This plate closes the roof of a small drone's body and carries the computer module and the satellite mast. Datum: rotor centre, x across, y to the rear.

- It lies on a deck of 160 x 198 mm with 12 mm corners, from y = -80 to 118. The deck is a frame: its opening is 90 mm wide from y = -70 to 108, and 108 mm wide between y = -48 and 48. M3 screws go down at (±74.5, -59.5) and (±75, 104).
- The module is held from below by 2.9 mm screws at (±35, -24) and (±35, 76). Its cable window, 44 x 14 mm with 4 mm corners, is centred at (0, -21). The leads may touch only the module's nylon edge.
- The mast foot has an M8 stem at (0, 97) and a 2 mm dowel at (0, 104). A doubler of 60 x 40 x 3 mm is bonded underneath, centred at (0, 87) in the deck's opening, and takes knocks.

It sees rain and must let radio through. Weight matters. We need 150 a year.

The plate covers the deck's opening and locates things. The doubler spreads the mast's bending, and the plate carries it on: over 15 mm to the deck's rim on the side that is pressed down, and over 45 mm to the rear screw on the side that lifts. So it can be thin: 1.5 mm phenolic laminate, which lets radio through and is routed from sheet in one flat set-up. Each further millimetre would add over 40 g at the top of the aircraft.

The outline repeats the deck's, 160 x 198 mm with 12 mm corners, so the edges line up. All screw holes are 3.4 mm, for the M3 and the 2.9 mm screws alike. At the corner screws, at least 3.3 mm of laminate is left to the edge.

The window is 47 x 17 mm, 1.5 mm larger all round than the module's. The cut laminate edge therefore stays back, and the leads bear on nylon.

The mast's M8 stem passes through an 8.2 mm hole. The dowel's hole is 2.05 mm, since it sets the compass's heading.

The part in CadQuery (millimetres):

```python
"""Top plate."""

import cadquery as cq

CLEAR = {2: 2.4, 2.2: 2.6, 2.5: 2.9, 3: 3.4}
DOWEL_D = 2
DOWEL_PLAY = 0.05
DOWEL_FREE = DOWEL_D + DOWEL_PLAY
BODY_W, NOSE, TAIL, BODY_R = 160, -80, 118, 12
TOP_T = 1.5
POST_X = 75
POST_Y = 104
BLOCK_SCREW = (74.5, 59.5)
MODULE_Y = 26
MODULE_SCREWS, WINDOW_SIZE, WINDOW_Y = (70, 100), (44, 14), -21
MAST_Y = 97
FOOT_THREAD = 8
FOOT_DOWEL_R = 7
SIDES = (1, -1)


def grid(width, length, x=0, y=0):
    return [(x + i * width / 2, y + j * length / 2) for j in (-1, 1) for i in (-1, 1)]


POST_HOLES = [(s * POST_X, POST_Y) for s in SIDES]
TOP_HOLES = [(s * BLOCK_SCREW[0], -BLOCK_SCREW[1]) for s in SIDES] + POST_HOLES


def rounded_plate(width, length, radius, y):
    return (
        cq.Workplane("XY")
        .center(0, y)
        .rect(width, length)
        .extrude(TOP_T)
        .edges("|Z")
        .fillet(radius)
    )


def mast_holes(y):
    return (
        cq.Workplane("XY")
        .pushPoints([(0, y)])
        .circle(FOOT_THREAD / 2 + 0.1)
        .extrude(TOP_T)
        .pushPoints([(0, y + FOOT_DOWEL_R)])
        .circle(DOWEL_FREE / 2)
        .extrude(TOP_T)
    )


screw_holes = (
    cq.Workplane("XY")
    .pushPoints(TOP_HOLES + grid(*MODULE_SCREWS, y=MODULE_Y))
    .circle(CLEAR[3] / 2)
    .extrude(TOP_T)
)
window = rounded_plate(WINDOW_SIZE[0] + 3, WINDOW_SIZE[1] + 3, 5.5, WINDOW_Y)  # the leads bear on the module's nylon only

plate = (
    rounded_plate(BODY_W, TAIL - NOSE, BODY_R, (NOSE + TAIL) / 2)
    .cut(screw_holes)
    .cut(window)
    .cut(mast_holes(MAST_Y))
)

result = plate
```
